Inside a load wheel, two sealed 6306 ball bearings (30 × 72 × 19) run on a fixed 30 mm axle. Something has to keep their inner rings apart, so that side forces and end pressure don't squeeze the balls.

- The hub is 110 wide, and each bearing's outer face is flush with an end of it.
- Shoulders in the hub hold the outer rings 72 apart. Between them the hub's bore is 62.
- The inner rings' shoulders are about 45 in diameter. The part may touch only these rings, and must not rub on the hub, which turns.
- Side force on the wheel: up to 3 kN.
- It must slide over the axle by hand.
- Quantity: 300 a year.

The length decides whether this part works. It must equal the distance between the hub's shoulders, 110 − 2 × 19 = 72 mm, or the inner and outer rings would be pushed against each other.

I turn it from S355 tube. The first face and the bore are finished before parting off, then the second end is faced to length. The zinc coat guards it from damp.

The bore is 30.5 mm, which slips over the 30 mm axle; the bearings centre the axle, so the spacer needs no fit. The outside is 40 mm. That stays within the 45 mm shoulder of the inner rings and leaves 11 mm all round to the turning hub. Chamfers of 0.5 mm take off the burrs and leave an end face of about 415 mm², so 3 kN presses with 7 MPa. Hardened steel would gain nothing here.

The part in build123d (millimetres):

```python
"""Bearing spacer."""

from build123d import *

LOAD_W = 110
AXLE_D = 30
BEARING_W = 19
SPACER_D = 40


def outline(*corners):
    """A face through corners (u, v), or (u, v, radius) where one is rounded."""
    face = Face(Wire.make_polygon([c[:2] for c in corners]))
    for c in corners:
        if len(c) > 2 and c[2]:
            face = face.fillet_2d(c[2], [face.vertices().sort_by_distance((*c[:2], 0))[0]])
    return face if face.normal_at().Z > 0 else -face


def turned(*profile):
    """The half section (radius, z) of a round piece."""
    return Plane.XZ * outline(*profile)


def sleeve(bore, d, length, edge=0.5):
    r, s = bore / 2, d / 2
    return turned((r, edge), (r + edge, 0), (s - edge, 0), (s, edge), (s, length - edge), (s - edge, length), (r + edge, length), (r, length - edge))


with BuildPart() as spacer:
    revolve(sleeve(AXLE_D + 0.5, SPACER_D, LOAD_W - 2 * BEARING_W), Axis.Z)

result = spacer.part
```
